Middle section of a model servo's case, between two covers. Millimetres from the centre of its lower face, x toward the output.

- Outside within 40 × 20; upper face at 19.6.
- Hanging from 17.1: motor 17 × 18 at x −9.65, nose 4.4 × 1, M1.6 screws at y ±5; potentiometer 12 × 4.5 at x 10.2, shaft 3.2, 2 wide key toward +x, one 1.7 screw.
- Gear pins, 1.5: x −0.65, from 17.1; x −9.65, from 21.4, above the motor's 3.8 pinion, which ends at 20.3.
- First pin: 15.4 wheel, 18.4 to 19.4, meshing with that pinion. Second pin: gear with a 6.6 hollow, roof at 24.35.
- Bearing bore 6 × 3 at x 10.2, from 21; 115 N sideways.
- Board's top at −0.9, held down at x 12.2.
- Four 1.7 screws on 35 × 15; upper gasket 0.8 × 1.05.
- Flat lead 3.6 × 1.2 leaves at +x, height 1.4, in a rubber grommet 2.8 high, 6 wide at the top and 6.4 at the bottom, to be squeezed by 0.3 at the sides and top.
- Splashes; 50,000 yearly.

One moulding should set every lower seat, because the gear centres depend on them. I mould the case in glass-filled nylon with a 1.1 mm deck across it. The deck holds the motor's nose in a 4.44 mm bore and the first pin in a socket, and carries a hollow boss with a 5.98 mm journal. The bearing slips onto that journal and the potentiometer's shaft passes through it.

The second pin stands over the motor pinion, so a hood bridges the pinion and carries the pin's socket. One side of the hood is cut away, so that the 15.4 mm wheel can drop past it and mesh.

The walls taper by 0.5° from the upper face down, and the lead's notch is open below, so the outside needs no slides. The long screw holes are cored from both ends. Under the deck are a close pocket for the potentiometer and two ribs that end on the board. Four 1 mm lips on the rim locate the upper cover.

CAD program (CadQuery, mm):

```python
"""Middle case. The origin is the centre of its lower face; Z_ sizes are heights above the servo's underside, 3.8 lower."""

import math
import cadquery as cq

LENGTH = 40
WIDTH = 20
CORNER_R = 1.0
Z_LOW_SEAM = 3.8
Z_SEAM = 23.4
DRAFT = 0.5
LEAD_IN, FINE_LEAD_IN, INSIDE_R = 0.3, 0.15, 0.4
WALL = 1.25
FLOOR = 1.1
RIB_W = 1.0
SCREW_X, SCREW_Y = 17.5, 7.5
CLEAR_D = 1.9
PILOT_D = 1.45
POST_R = 2.0
Z_WAIST = 14  # the core pins of the long screw holes meet here
LIP_T = 0.9
LIP_H = 1.0
LIP_PLAY = 0.1
GROOVE_LAND = 0.37
GROOVE_H = 0.8
GROOVE_OPEN = 0.8
GROOVE_W = WALL + LIP_PLAY - GROOVE_LAND
HOBBED = (20, 0.4, 1, (1.75, 1.9), 0.045)
MOULDED = (25, 0.2, 0.92, (1.57, 1.6), 0.06)  # stub teeth, equally strong on pinion and wheel, contact ratio 1.2
STAGE_1 = (0.3, 10, 50, 1.0, HOBBED)  # at stall 2.8 N on a tooth and 36 MPa at its root; likewise below
STAGE_2 = (0.4, 9, 36, 1.2, MOULDED)  # 10 N, 73 MPa
STAGE_4 = (0.7, 8, 23, 5.1, MOULDED)  # 76 N, 76 MPa
OUT_X = 10.2
CENTRE_X = OUT_X - STAGE_4[0] * (STAGE_4[1] + STAGE_4[2]) / 2
MOTOR_X = CENTRE_X - STAGE_1[0] * (STAGE_1[1] + STAGE_1[2]) / 2
Z_DECK, DECK_T, GEAR_GAP, END_PLAY, TIP_PLAY, HOLE_SPARE = 22, 1.1, 0.2, 0.05, 0.15, 0.3
Z_MOTOR = Z_DECK - DECK_T
Z_FIRST = Z_DECK + GEAR_GAP
Z_SECOND = Z_FIRST + STAGE_1[3] + GEAR_GAP
Z_OUTPUT = Z_SECOND + STAGE_2[3] + GEAR_GAP
PIN_D = 1.5
PIN_BOSS_D = 3.6
HOOD_D, HOOD_BOSS_D, Z_HOOD_ROOM, Z_SHORT_PIN, Z_HOOD_TOP = 6.4, 4, 24.4, 25.2, 28.1
BEARING_D = 6
BEARING_W = 3
INNER_RING_D = 7
JOURNAL_D = BEARING_D - 0.02
MOTOR_D = 17
MOTOR_L = 18
MOTOR_EDGE = 1.0
NOSE_D = 4.4
MOTOR_SCREW_D = 1.6
MOTOR_SCREW_Y = 5
BULKHEAD_T, Z_BULKHEAD = 1.2, 9
POT_D = 12
POT_H = 4.5
POT_SHAFT_D = 3.2
POT_KEY_W = 2
POT_POCKET_WALL, POT_PLAY, POT_HOLE_D, NOSE_BORE = 1.2, 0.02, POT_SHAFT_D + 0.5, NOSE_D + 0.04
POT_POCKET_H = POT_H - 0.1  # so that the screw's flange bears on the potentiometer
POT_SCREW_R = 7.6
POT_SCREW_ANGLE = 140
POT_SCREW_L = 4
BOARD_T = 0.8
Z_BOARD = Z_MOTOR - MOTOR_L - BOARD_T
STAY_X, STAY_T, STAY_Y, TONGUE_Y, TONGUE_L = 12.2, 0.9, 6.1, 7.4, 1.2  # two ribs that hold the board down and in line
Z_LEAD = 5.2
GROMMET_W = 5.4
GROMMET_OVER = 1.1
CORNERS = [(sx * SCREW_X, sy * SCREW_Y) for sx in (-1, 1) for sy in (-1, 1)]
MOTOR_SCREWS = [(MOTOR_X, side * MOTOR_SCREW_Y) for side in (-1, 1)]
POT_SCREW = (OUT_X + POT_SCREW_R * math.cos(math.radians(POT_SCREW_ANGLE)), POT_SCREW_R * math.sin(math.radians(POT_SCREW_ANGLE)))


def lean(height):
    """What a drafted face loses over that height."""
    return abs(height) * math.tan(math.radians(DRAFT))


def tip_radius(stage):
    """The tip radius of the stage's wheel."""
    module, _, wheel_teeth, _, (_, shift, addendum, *_) = stage
    return module * (wheel_teeth / 2 + addendum - shift)


def cones(z, spots, r_from, r_to, height):
    """Equal cones that start at z; a negative height points down."""
    way = cq.Vector(0, 0, math.copysign(1, height))
    cone = cq.Solid.makeCone(r_from, r_to, abs(height), cq.Vector(0, 0, 0), way)
    return cq.Workplane(origin=(0, 0, z)).pushPoints(spots).eachpoint(lambda loc: cone.moved(loc), True)


def peg(z, spots, d, height):
    """Drafted round bosses or holes, d across at z; a negative height points down."""
    return cones(z, spots, d / 2, d / 2 - lean(height), height)


def lead_in(z, spots, d, way, size=LEAD_IN):
    """Chamfers the mouths of holes that run up (way 1) or down (-1) from z."""
    return cones(z, spots, d / 2 + size, d / 2 - size, 2 * size * way)


def rounded_rect(length, width, radius):
    return cq.Sketch().rect(length, width).vertices().fillet(radius)


def room_outline(wall, post_r):
    """The inside of the walls, less the corner posts, each rounded about its screw."""
    x, y = SCREW_X - post_r, SCREW_Y - post_r
    return (
        cq.Sketch()
        .rect(LENGTH - 2 * wall, 2 * y)
        .rect(2 * x, WIDTH - 2 * wall)
        .clean()
        .vertices(cq.selectors.BoxSelector((-x - 0.01, -y - 0.01, -1), (x + 0.01, y + 0.01, 1)))
        .fillet(post_r)
        .reset()
    )


def drafted_room(wall, post_r, height):
    """That outline with round inside corners, drawn up with draft, and rounded at its far end."""
    outlines = [
        room_outline(wall + lean(z), post_r + lean(z))
        .vertices(">X or <X or >Y or <Y")
        .fillet(1.5 * INSIDE_R)
        .reset()
        .moved(cq.Location((0, 0, z)))
        for z in (0, height)
    ]
    return cq.Workplane().placeSketch(*outlines).loft(ruled=True).faces(">Z").edges().fillet(INSIDE_R)


def seal_groove(z):
    """At the corners it opens into the screw holes, which lie inside the gasket."""
    track = rounded_rect(LENGTH - 2 * GROOVE_LAND, WIDTH - 2 * GROOVE_LAND, WIDTH / 2 - SCREW_Y - GROOVE_LAND)
    island = room_outline(GROOVE_LAND + GROOVE_W, GROOVE_OPEN)
    plane = cq.Workplane(origin=(0, 0, z))
    return (
        plane.placeSketch(track)
        .extrude(-GROOVE_H)
        .cut(cq.Workplane(origin=(0, 0, z)).placeSketch(island).extrude(-GROOVE_H))
    )


def first_gear_room(play, z_top):
    """What the first gear's wheel sweeps on its way down onto the deck."""
    height = z_top - Z_DECK
    return peg(z_top - Z_LOW_SEAM, [(CENTRE_X, 0)], 2 * (tip_radius(STAGE_1) + play + lean(height)), -height)


def grommet_notch():
    """The lead's notch: flat on the lower seam, round at the top, wider below so that the grommet wedges in."""
    half, top = GROMMET_W / 2, Z_LEAD + GROMMET_OVER - Z_LOW_SEAM
    return (
        cq.Workplane("YZ", origin=(LENGTH / 2, 0, 0))
        .polyline([(-half - 0.2, 0), (half + 0.2, 0), (half, top), (-half, top)])
        .close()
        .extrude(-2 * WALL)
        .faces(">Z")
        .edges("|X")
        .fillet(1)
    )


def board_stays():
    """A rib down each side wall ends on the board, and its tongue passes through a notch in the board's edge."""
    z_face, y_wall = Z_BOARD + BOARD_T, WIDTH / 2 - WALL + LIP_PLAY
    y_end = TONGUE_Y + TONGUE_L / 2
    stays = (
        cq.Workplane(origin=(STAY_X, TONGUE_Y, z_face - Z_LOW_SEAM))
        .slot2D(TONGUE_L, STAY_T, 90)
        .extrude(FLOOR + GEAR_GAP - z_face)
        .faces("<Z")
        .edges()
        .chamfer(LEAD_IN)
    )
    for z_from, z_to, y_to in ((z_face, Z_LOW_SEAM, y_end), (Z_LOW_SEAM, Z_MOTOR, y_wall)):
        grow, grow_to = lean(z_from - z_face), lean(z_to - z_face)
        stays = stays.union(
            cq.Workplane(origin=(STAY_X, (STAY_Y + y_to) / 2, z_from - Z_LOW_SEAM))
            .rect(STAY_T + 2 * grow, y_to - STAY_Y + 2 * grow)
            .workplane(offset=z_to - z_from)
            .rect(STAY_T + 2 * grow_to, y_to - STAY_Y + 2 * grow_to)
            .loft(ruled=True)
        )
    return stays.mirror("XZ", union=True)


seam, deck, under = Z_SEAM - Z_LOW_SEAM, Z_DECK - Z_LOW_SEAM, Z_MOTOR - Z_LOW_SEAM
lip_in, z_boss_top = WALL + LIP_PLAY, Z_OUTPUT + BEARING_W

# Walls, drafted from the upper seam down, open below and closed by the gear deck
case = (
    cq.Workplane(origin=(0, 0, seam))
    .placeSketch(rounded_rect(LENGTH, WIDTH, CORNER_R))
    .extrude(-seam, taper=DRAFT)
    .cut(drafted_room(WALL, POST_R, under))
)

# Rim: gasket groove and four lips that locate the top cover
lips = (
    cq.Workplane(origin=(0, 0, seam))
    .rect(LENGTH - 2 * lip_in, WIDTH - 2 * lip_in)
    .extrude(LIP_H)
    .cut(
        cq.Workplane(origin=(0, 0, seam))
        .pushPoints(CORNERS)
        .rect(2 * (POST_R + INSIDE_R), 2 * (POST_R + INSIDE_R))
        .extrude(LIP_H)
    )
    .faces(">Z")
    .edges()
    .chamfer(LEAD_IN)
)
gear_room = (
    cq.Workplane(origin=(0, 0, deck))
    .placeSketch(room_outline(lip_in + LIP_T, POST_R))
    .extrude(Z_SEAM + LIP_H - Z_DECK)
)
case = case.cut(seal_groove(seam)).union(lips).cut(gear_room)

# On the deck: the hood over the pinion, and the ribbed boss for the lower bearing
ribs = cq.Workplane(origin=(OUT_X, 0, deck)).rect(RIB_W, WIDTH - 2 * WALL - LIP_T).extrude(Z_SEAM - Z_DECK)
journal = (
    cq.Workplane(origin=(OUT_X, 0, Z_OUTPUT - Z_LOW_SEAM))
    .circle(JOURNAL_D / 2)
    .extrude(BEARING_W)
    .faces(">Z")
    .edges()
    .chamfer(LEAD_IN)
)
case = (
    case.union(peg(deck, [(MOTOR_X, 0)], HOOD_D, Z_SHORT_PIN + HOLE_SPARE - Z_DECK))
    .union(peg(deck, [(OUT_X, 0)], INNER_RING_D + 2 * lean(Z_OUTPUT - Z_DECK), Z_OUTPUT - Z_DECK))
    .union(ribs)
    .cut(first_gear_room(TIP_PLAY, Z_OUTPUT))
    .union(peg(deck, [(MOTOR_X, 0)], HOOD_BOSS_D, Z_HOOD_TOP - Z_DECK))
    .cut(first_gear_room(LIP_PLAY, Z_HOOD_TOP))
    .union(journal)
    .union(peg(deck, [(CENTRE_X, 0)], PIN_BOSS_D, GEAR_GAP - END_PLAY))
)

# Under the deck: bulkhead, the board's stays, the potentiometer's pocket and its screw boss
x_bulkhead = MOTOR_X + MOTOR_D / 2 + LIP_PLAY + BULKHEAD_T / 2
bulkhead = (
    cq.Workplane(origin=(x_bulkhead, 0, under))
    .rect(BULKHEAD_T, WIDTH - WALL)
    .extrude(Z_BULKHEAD - Z_MOTOR, taper=DRAFT)
)
cove = MOTOR_EDGE - 0.1 + BULKHEAD_T / 2  # closes the long pin's socket from below
socket_floor = (
    cq.Workplane("XZ", origin=(x_bulkhead, 0, under))
    .polyline([(-cove, 0), (0, -cove), (cove, 0)])
    .close()
    .extrude(PIN_BOSS_D / 2, both=True)
)
pocket, pocket_d = under - POT_POCKET_H, POT_D + 2 * (POT_PLAY + lean(POT_POCKET_H))
key_slot = (
    cq.Workplane(origin=(OUT_X + POT_D / 2, 0, pocket))
    .rect(3, POT_KEY_W + 2 * LIP_PLAY)
    .extrude(POT_POCKET_H, taper=DRAFT)
)
case = (
    case.union(bulkhead)
    .union(socket_floor)
    .union(board_stays())
    .union(peg(under, [(OUT_X, 0)], POT_D + 2 * POT_POCKET_WALL, -POT_POCKET_H))
    .union(peg(under, [POT_SCREW], 2 * POST_R, -POT_POCKET_H))
    .cut(peg(pocket, [(OUT_X, 0)], pocket_d, POT_POCKET_H))
    .cut(lead_in(pocket, [(OUT_X, 0)], pocket_d, 1))
    .cut(key_slot)
)

# Holes: shaft, motor nose, pins, screws and the lead's notch
case = (
    case.cut(peg(under, [(OUT_X, 0)], POT_HOLE_D, z_boss_top - Z_MOTOR))
    .cut(peg(under, [(MOTOR_X, 0)], NOSE_BORE, Z_HOOD_ROOM - Z_MOTOR))
    .cut(lead_in(under, [(MOTOR_X, 0)], NOSE_BORE, 1))
    .cut(lead_in(under, [(OUT_X, 0)], POT_HOLE_D, 1))
    .cut(peg(deck, MOTOR_SCREWS, MOTOR_SCREW_D + 0.25, -DECK_T))
)
for x, z_floor, z_mouth in ((CENTRE_X, Z_MOTOR, Z_FIRST - END_PLAY), (MOTOR_X, Z_SHORT_PIN, Z_HOOD_TOP)):
    pin_hole = cq.Workplane(origin=(x, 0, z_floor - Z_LOW_SEAM)).circle(PIN_D / 2).extrude(z_mouth - z_floor)
    case = case.cut(pin_hole).cut(lead_in(z_mouth - Z_LOW_SEAM, [(x, 0)], PIN_D, -1, FINE_LEAD_IN))
pilot_hole = cq.Workplane(origin=(*POT_SCREW, pocket)).circle(PILOT_D / 2).extrude(POT_SCREW_L + 0.6)
case = case.cut(pilot_hole).cut(lead_in(pocket, [POT_SCREW], PILOT_D, 1, FINE_LEAD_IN))
for z, height in ((0, Z_WAIST - Z_LOW_SEAM), (seam, Z_WAIST - Z_SEAM)):
    case = case.cut(peg(z, CORNERS, CLEAR_D + 2 * lean(height), height))
case = case.cut(grommet_notch())

result = case
```
